Joins a drone's leg to its landing skid.
- Datum: the skid's axis and the leg's axis, which cross at right angles.
- The skid is a tube 16 mm in diameter that runs straight through.
- The leg is a tube 20 mm in diameter. Its end stands 12 mm above the skid's axis.
- Both tubes are of aluminium 7075-T6, with walls of 1 mm.
- The skid's axis is 46 mm above the ground, and the feet are at the skid's ends.
- Worst landing: 294 N up into the leg, with 147 N sideways at the ground. The sideways force also tries to turn the skid in the tee, with 6.8 N m.
- Both tubes must be secured against pulling out and turning.
- Wet grass, grit, and knocks against kerbs.
- 400 a year.

Welding thin 7075 would soften it, so the tubes go into a moulded socket and are bonded. Glass-filled nylon is stiff and takes knocks, and 400 a year justify a mould.

The sleeve for the skid is 44 mm long. Over π × 16 × 44 = 2,200 mm² of bond, the 6.8 N m comes to only 0.4 MPa of shear. The sleeve for the leg rises to 38 mm above the skid's axis and holds the tube over 26 mm. The leg stands on a ledge, with about 2 mm of nylon between the two bores. The sleeves' walls are about 2 mm, a little less at the mouths.

Each of the three mouths has its own slide in the mould. The bores widen slightly outward for release and end in a lead-in that helps the tube and the glue to enter.

Two 3.05 mm cross holes, drilled in a jig, take pins that hold the joint should the bond fail.

The model, in FreeCAD:

```python
"""Skid tee."""

import FreeCAD as App
import Part
from FreeCAD import Vector

SKID_D = 16
LEG_D = 20
LEG_FOOT = 12
LEG_PIN = 26
SKID_PIN = 15
TEE_L = 44
TEE_H = 38
TEE_WALL = 2
TEE_HOLES = [(-LEG_D / 2 - TEE_WALL, 0, LEG_PIN), (-SKID_D / 2 - TEE_WALL, SKID_PIN, 0)]
DOWEL_HOLE = 3.05
X, Y, Z = Vector(1, 0, 0), Vector(0, 1, 0), Vector(0, 0, 1)


def turned(points, axis=Z):
    """A solid of revolution from (radius, height along the axis) points."""
    corners = [X * r + axis * h for r, h in points]
    profile = Part.Face(Part.makePolygon(corners + corners[:1]))
    return profile.revolve(Vector(0, 0, 0), axis, 360)


def tee_bores():
    """The rooms for the leg and for each half of the skid, with their draft and lead-in."""
    leg, skid = LEG_D / 2 + 0.05, SKID_D / 2 + 0.05
    upright = turned([(0, LEG_FOOT - 2), (leg - 2, LEG_FOOT - 2), (leg - 1.2, LEG_FOOT), (leg, LEG_FOOT), (leg + 0.25, TEE_H - 0.5), (leg + 0.75, TEE_H), (0, TEE_H)])
    lying = turned([(0, 0), (skid, 0), (skid + 0.2, TEE_L / 2 - 0.5), (skid + 0.7, TEE_L / 2), (0, TEE_L / 2)], axis=Y)
    return [upright, lying, lying.mirror(Vector(0, 0, 0), Y)]


def tee_moulding():
    r = LEG_D / 2 + TEE_WALL
    tee = Part.makeCylinder(SKID_D / 2 + TEE_WALL, TEE_L, Vector(0, -TEE_L / 2, 0), Y)
    tee = tee.fuse(turned([(0, 0), (r - 3, 0), (r, LEG_FOOT), (r, TEE_H), (0, TEE_H)])).removeSplitter()
    for room in tee_bores():
        tee = tee.cut(room)
    return tee


tee = tee_moulding()
for place in TEE_HOLES:
    tee = tee.cut(Part.makeCylinder(DOWEL_HOLE / 2, 2 * LEG_D, Vector(*place), X))

result = tee.removeSplitter()
Part.show(result)
```
